The worker sets the reel's spring with this knob: turning it clockwise with up to 3 N m, or pulling it out 1.8 mm against about 90 N and letting it turn back. Gloves may be oily.

Heights are from the case's front face. The knob is fixed to a steel wheel, 39 mm across, whose top lies at 10.6. The wheel has two 4.1 mm holes for location and two for 2.2 mm screws, alternating at 90° on radius 15.7; 5.9 mm of each screw stands out of the wheel. A fixed round cap, 17.2 across, fills the middle from 21.4 to 23.2, with a 16.6 mm coil spring below it. The knob slides along both.

An arrow on the case, from radius 42 outwards, must stay in view. Dust should not fall between knob and wheel. The run is 20,000 a year.

Oily gloves rule out a smooth round knob, so this is a cross, 66 mm over the arms, each 28 mm wide with rounded corners. At 3 N m a pair of opposite arms needs 3000 / 66 = 45 N on each. The arms' underside stands 16 mm above the case, which lets fingers hook behind them to pull. At 33 mm the arms end well inside the arrow.

Glass-filled PA6 is stiff and tough enough for that grip. The cross is hollowed from above to a 2.5 mm floor and a 2.3 mm rim, which keeps the walls even.

Two pegs in the wheel's holes take the torque, 3000 / 31.4 = 96 N each, and the screws only hold the wheel on. Pegs and bosses are cored. A 44 mm collar reaches just past the wheel's top edge and closes the gap to dust. The 17.6 mm bore slides on the cap.

CAD program (build123d, mm):

```python
"""Knob. Heights here are from the case's back face, 44 mm behind its front face."""

from build123d import *

BASE = (Align.CENTER, Align.CENTER, Align.MIN)
WALL = 2.5
DRAFT = 1
PLAY = 0.2
SCREW_D = 2.2
PILOT_D = 1.75
BOSS_D = 4.6
TOOTH_H = 1.2
SEAT_Z = 44.2
SEAT_T = 3.7
WHEEL_R = 19.5
WHEEL_T = 5.5
STUD_R = 15.7
PEG_D = 4
PEG_H = 3
SEAT_TOP = SEAT_Z + SEAT_T
WHEEL_Z = SEAT_TOP + TOOTH_H
WHEEL_TOP = WHEEL_Z + WHEEL_T
SPAN = 66
ARM_W = 28
ARM_R = 4.5
RIM_W = 2.3
COLLAR_D, COLLAR_Z, PLATE_Z, KNOB_TOP = 44, 54.5, 60, 67.5
CROWN_D = 24.5
CAP_D = 17.2


def section(*corners, plane=Plane.XZ):
    """A closed outline through (u, v) corners; a third number rounds that corner."""
    with BuildSketch(plane) as outline:
        Polygon(*[c[:2] for c in corners], align=None)
        for u, v, r in (c for c in corners if len(c) == 3):
            fillet(outline.vertices().sort_by_distance((u, v))[0], r)
    return outline.sketch


def pilot(depth):
    """The hole for a thread-forming screw, with its lead-in."""
    with BuildPart(mode=Mode.PRIVATE) as hole:
        revolve(section((0, 0), (SCREW_D / 2 + 0.05, 0), (PILOT_D / 2, 0.4), (PILOT_D / 2 - 0.08, depth), (0, depth)), Axis.Z)
    return hole.part


floor_z, bore_r = PLATE_Z + WALL, CAP_D / 2 + PLAY
with BuildPart() as knob:
    with BuildSketch(Plane.XY.offset(PLATE_Z)) as cross:
        Rectangle(SPAN, ARM_W)
        Rectangle(ARM_W, SPAN)
        fillet(cross.vertices(), ARM_R)
    extrude(amount=KNOB_TOP - PLATE_Z, taper=DRAFT)
    with BuildSketch(Plane.XY.offset(KNOB_TOP)):
        offset(cross.sketch_local, -RIM_W)
    extrude(amount=floor_z - KNOB_TOP, taper=DRAFT, mode=Mode.SUBTRACT)
    fillet(knob.edges().group_by(Axis.Z)[-1], 0.6)
    fillet(knob.edges().filter_by_position(Axis.Z, floor_z - 0.1, floor_z + 0.1), 0.6)
    revolve(section((0, floor_z), (CROWN_D / 2 + 0.1, floor_z), (CROWN_D / 2, KNOB_TOP, 0.6), (0, KNOB_TOP)), Axis.Z)
    with Locations((0, 0, PLATE_Z)):  # the crown slides on the cap
        Cone(bore_r, bore_r + 0.1, KNOB_TOP - PLATE_Z, align=BASE, mode=Mode.SUBTRACT)
    revolve(section((WHEEL_R + 0.3, COLLAR_Z), (COLLAR_D / 2 - 0.2, COLLAR_Z, 0.5), (COLLAR_D / 2 - 0.1, PLATE_Z), (WHEEL_R + 0.2, PLATE_Z)), Axis.Z)
    with BuildSketch(Plane.XY.offset(PLATE_Z)):  # four bosses carry the lock wheel
        with PolarLocations(STUD_R + 1.3, 4, 45):
            RectangleRounded(BOSS_D + 3.2, BOSS_D + 0.6, 1.5)
    extrude(amount=WHEEL_TOP - PLATE_Z, taper=DRAFT)
    with Locations((0, 0, WHEEL_TOP - PEG_H)), PolarLocations(STUD_R, 2, 45):
        Cone(PEG_D / 2 - 0.1, PEG_D / 2 - 0.05, PEG_H, align=BASE)
        add(pilot(PLATE_Z - WHEEL_TOP + PEG_H), mode=Mode.SUBTRACT)
    with Locations((0, 0, WHEEL_TOP)), PolarLocations(STUD_R, 2, -45):
        add(pilot(PLATE_Z - WHEEL_TOP + 1.1), mode=Mode.SUBTRACT)

result = knob.part
```
